Design the disc that breaks crop spray into drops. It spins below a small motor at up to 16,000 rpm, clockwise seen from above, and liquid falls on it 9 mm from the axis, at most 8 L/min.

Datum: the shoulder of the motor's shaft, measuring down. The shoulder is 6 mm across. Below it the shaft is 5 mm with a flat 0.5 mm deep, and ends 6.5 mm down. An M3 screw from below, through a cap 21 mm across, must draw the disc firmly against the shoulder. The motor gives 0.09 N m steadily and 0.18 N m at its peak.

A ring-shaped cover, 30 mm inside and 70 mm outside, will be welded on for good with its flat underside 2 mm below the shoulder. The liquid runs outward between the two and must reach full speed by the rim. Keep the disc under 80 mm across. It meets all common crop chemicals. Volume: 100,000 a year.

Drop size follows rim speed, and torque grows with the square of the radius. At 72 mm the rim reaches 60 m/s at full speed, while the disc stays light. At 8 L/min the motor's peak torque reaches only about 10,000 rpm, and its steady torque holds about 5,000, which is 19 m/s at the rim.

The disc is 2 mm thick. Eighteen curved vanes, 3 mm high and 1.2 mm thick, run from 15 to about 33 mm radius, their outer ends trailing. They drag the liquid round, so that it can't slip behind the disc, and their tops carry the welded cover. The rim is cut into 36 V-notches, 1.4 mm deep, whose points part the film into even threads.

The hub is 9 mm across. It is 7 mm long, 0.5 more than the shaft's end, so the screw clamps the disc and not the shaft. Its bore of 5.05 mm has a matching flat, which takes the torque.

Vanes, notches and flat all come out of one mould. PA6-GF30 is stiff enough: even at the bore, spinning stress is only about 4 MPa.

The part in CadQuery (millimetres):

```python
"""Lower disc. z = 0 is its underside and z points up to the motor; the shaft's shoulder is at z = 7."""

import math
import cadquery as cq

DRAFT = 1
SPINNER_D = 72
SHAFT_D = 5.05

spinner = cq.Workplane("XY").circle(SPINNER_D / 2).extrude(2)

# notched rim
notches = (
    cq.Workplane("XY")
    .polarArray(SPINNER_D / 2 + 0.4, 0, 360, 36)
    .polygon(4, 2.6 * math.sqrt(2))
    .extrude(2)
)
spinner = spinner.cut(notches)

vane = (
    cq.Workplane("XY", origin=(0, 0, 2))
    .polyline([(15, -0.6), (24, 0.4), (32.5, 5.4), (31.9, 6.4), (23.6, 1.6), (15, 0.6)])
    .close()
    .extrude(3)
)
for i in range(18):
    spinner = spinner.union(vane.rotate((0, 0, 0), (0, 0, 1), 360 * i / 18))

boss = cq.Workplane("XY", origin=(0, 0, 2)).circle(9 / 2).extrude(5, taper=DRAFT)
spinner = spinner.union(boss)

# the shaft's section with its driving flat
flat_x = SHAFT_D / 2 - 0.5
flat_y = math.sqrt((SHAFT_D / 2) ** 2 - flat_x**2)
shaft = (
    cq.Workplane("XY")
    .moveTo(flat_x, flat_y)
    .threePointArc((-SHAFT_D / 2, 0), (flat_x, -flat_y))
    .close()
    .extrude(7)
)

result = spinner.cut(shaft)
```
